A 17 kg battery stands on the floor of a vehicle's steel tub, and we need the two supports it is screwed to: 80 a year, both alike.

The battery is 225 high, and its base plate is 380 by 130 and 3 thick. From its centre, the four holes for M5 x 8 screws lie at ±180 along it and ±53 across it. Each support takes the two screws of one long side. The floor is 3 mm mild steel, and the tub is 394 wide inside, along the battery's length.

Water can collect on the floor and runs off through drains between the two supports, so the battery must stand clear of it. The floor must not be pierced for the screws. Allow for jolts of 3 g.

Each support is a flat bar, 380 by 24 and 6 thick, with an M5 thread 180 either side of its middle. It is as long as the battery's base and leaves 7 mm to the tub's wall at each end. At 24 wide, centred on the screws, its outer edge is flush with the base plate, and 82 mm stays open between the two bars for water to reach the drains.

The thickness comes from the screws. An M5 x 8 goes 5 mm past the 3 mm base plate, so in 6 mm it ends short of the floor, which stays whole. The battery also stands 6 mm above the floor, clear of water on its way to the drains. A sideways jolt of 3 g is 500 N at half the battery's height. It pulls on the two screws of one side with 500 × 113 / 118 / 2 = 240 N each, which is little for 5 mm of thread in steel.

S235 welds to the floor. The bar is laser-cut, drilled, tapped and welded in bare, and then powder coated together with the tub, with the threads masked.

The part in build123d (millimetres):

```python
"""Battery rail."""

import math
from build123d import *

def sin(degrees):
    return math.sin(math.radians(degrees))


def tan(degrees):
    return math.tan(math.radians(degrees))


PLATE_T = 6
TAB = 12
BATTERY = (340, 130, 225)
BATTERY_TAB = 20


def outline(*points):
    """A face through these corners; a third number rounds that corner, or chamfers it if negative."""
    corners, ends = [Vector(*p[:2]) for p in points], []
    for k, at in enumerate(corners):
        size = points[k][2] if len(points[k]) > 2 else 0
        a, b = (corners[k - 1] - at).normalized(), (corners[(k + 1) % len(corners)] - at).normalized()
        half = a.get_angle(b) / 2
        back = size / tan(half) if size > 0 else -size
        ends.append((at + a * back, at + (a + b).normalized() * size * (1 / sin(half) - 1) if size > 0 else None, at + b * back))
    with BuildSketch() as sketch:
        with BuildLine():
            for k, (start, crown, end) in enumerate(ends):
                if (start - ends[k - 1][2]).length > 1e-6:
                    Line(ends[k - 1][2], start)
                if crown is not None:
                    ThreePointArc(start, crown, end)
                elif (end - start).length > 1e-6:
                    Line(start, end)
        make_face()
    return sketch.sketch


def oblong(x0, y0, x1, y1, corner=0):
    return outline((x0, y0, corner), (x1, y0, corner), (x1, y1, corner), (x0, y1, corner))


def centred(width, height, corner=0):
    return oblong(-width / 2, -height / 2, width / 2, height / 2, corner)


def turned(*profile, at=Location(), mode=Mode.ADD):
    """Revolves a profile of radii and heights about the z axis of a place."""
    plane = Plane(at)
    revolve(at * (Plane.XZ * outline(*profile)), Axis(plane.origin, plane.z_dir), mode=mode)


def on(points, z=0):
    return [Pos(x, y, z) for x, y in points]


def holes(profile, places):
    """Cuts a hole of this profile (radii and depths) at each place, down its z axis."""
    with BuildPart() as cutter:
        turned((0, -profile[0][1]), *[(r, -depth) for r, depth in profile], *([(0, -profile[-1][1])] if profile[-1][0] else []))
    with Locations(*places):
        add(cutter.part, mode=Mode.SUBTRACT)


def plain(d, depth, above=0):
    return [(d / 2, -above), (d / 2, depth)]


def unit_screws(length, width, height, x, y, tab=TAB):
    rows = (0,) if width < 100 else (-width / 2 + 12, width / 2 - 12)
    return [(x + s * (length + tab) / 2, y + row) for s in (-1, 1) for row in rows]


BATTERY_SCREWS = unit_screws(*BATTERY, 0, 0, BATTERY_TAB)

(x0, _), *_, (x1, _) = BATTERY_SCREWS
with BuildPart() as part:
    extrude(centred(x1 - x0 + BATTERY_TAB, 2 * TAB, 3), PLATE_T)
    holes(plain(5, PLATE_T), on([(x0, 0), (x1, 0)], PLATE_T))

result = part.part
```
